A quadcopter's four arms, each 14 mm wide and 6 mm thick, lie in a cross at 45 degrees to the nose. This plate closes the joint from below, against a 3 mm deck on top of the arms. M3 screws pass through plate, arm and deck at 21.6, 38.9 and 58 mm from the centre along each arm. Each arm carries a rotor that pulls up with 40 N at 213.5 mm. A payload hangs under the plate on 20 mm wide straps, which must pass between the arms and can pull 90 N in all, perhaps at only two places. The aircraft lands on grass. We need 15,000 a year.

The plate has to hold the arm roots and give the straps something to loop round. I stamp it from 3 mm 6061-T6 and tumble it. The twelve 3.2 mm holes are slightly larger than the sheet is thick, so they are punched as well.

A 14 mm tongue follows each arm and ends 7 mm beyond the outer screw. Curves of 48 mm radius join the tongues, so the plate widens toward the centre. Between the strap slots' ends, 27.5 mm from the centre, 40 x 186 / 9 = 827 N runs through 8.7 x 3 mm, or 32 MPa.

Between each pair of arms a curved slot, 6 mm wide and about 35 mm long, leaves a 4 mm brace at the edge. The arms cover the slot's ends but leave more than 20 mm free for the strap. With 45 N on one brace, (45 x 35/8) / 6 mm³ = 33 MPa, far below a yield near 240 MPa.

The model, in CadQuery:

```python
"""Clamp plate."""

import math
import cadquery as cq

ARM_ANGLES = {"front left": 45, "front right": -45, "rear right": -135, "rear left": 135}
CLAMP_T = 3
M3_CLEAR = 3.2
ARM_W = 14
STACK_PITCH = 30.5  # standard 30.5 x 30.5 M3 pattern of flight controllers and transmitters
POST_PITCH, BOLT_AT, LOBE_END = 55, 58, 65
ARM_HOLES = [STACK_PITCH / math.sqrt(2), POST_PITCH / math.sqrt(2), BOLT_AT]
BRACE_R, BRACE_W, BRACE_SLOT, BRACE_ARC = 48, 4, 6, 30


def turned(along, across, angle):
    """Where a point of the arm at that angle lies in the plan."""
    c, s = math.cos(math.radians(angle)), math.sin(math.radians(angle))
    return along * c - across * s, along * s + across * c


def lobe(angle):
    """The end corners of a plate's tongue along an arm."""
    return [turned(LOBE_END, side * ARM_W / 2, angle) for side in (-1, 1)]


CROTCH = ARM_W / math.sqrt(2)  # where the edges of two neighbouring arms cross
ARM_SCREWS = [turned(at, 0, angle) for at in ARM_HOLES for angle in ARM_ANGLES.values()]

corners = [corner for angle in (45, 135, 225, 315) for corner in (*lobe(angle), turned(CROTCH, 0, angle + 45))]
brace_centre, slot_r = CROTCH + BRACE_R * math.sqrt(2), BRACE_R + BRACE_W + BRACE_SLOT / 2


def on_brace(radius, across, angle):
    """A point given from the centre of the brace's arc."""
    x, y = turned(radius, across, angle)
    return brace_centre + x, y


plate = (
    cq.Workplane("XY")
    .polyline(corners)
    .close()
    .extrude(CLAMP_T)
    .edges("|Z")
    .filter(lambda e: math.hypot(e.Center().x, e.Center().y) > LOBE_END)
    .fillet(ARM_W / 2 - 1)
    .edges("|Z")
    .filter(lambda e: math.hypot(e.Center().x, e.Center().y) < CROTCH + 1)
    .fillet(BRACE_R)
)

# arc slots for the braces, with round ends
start, end = 180 - BRACE_ARC / 2, 180 + BRACE_ARC / 2
half = BRACE_SLOT / 2
slot = (
    cq.Workplane("XY")
    .moveTo(*on_brace(slot_r - half, 0, start))
    .threePointArc(on_brace(slot_r - half, 0, 180), on_brace(slot_r - half, 0, end))
    .threePointArc(on_brace(slot_r, half, end), on_brace(slot_r + half, 0, end))
    .threePointArc(on_brace(slot_r + half, 0, 180), on_brace(slot_r + half, 0, start))
    .threePointArc(on_brace(slot_r, -half, start), on_brace(slot_r - half, 0, start))
    .close()
    .extrude(CLAMP_T)
)
for angle in (0, 90, 180, 270):
    plate = plate.cut(slot.rotate((0, 0, 0), (0, 0, 1), angle))

screws = cq.Workplane("XY").pushPoints(ARM_SCREWS).circle(M3_CLEAR / 2).extrude(CLAMP_T)
result = plate.cut(screws)
```
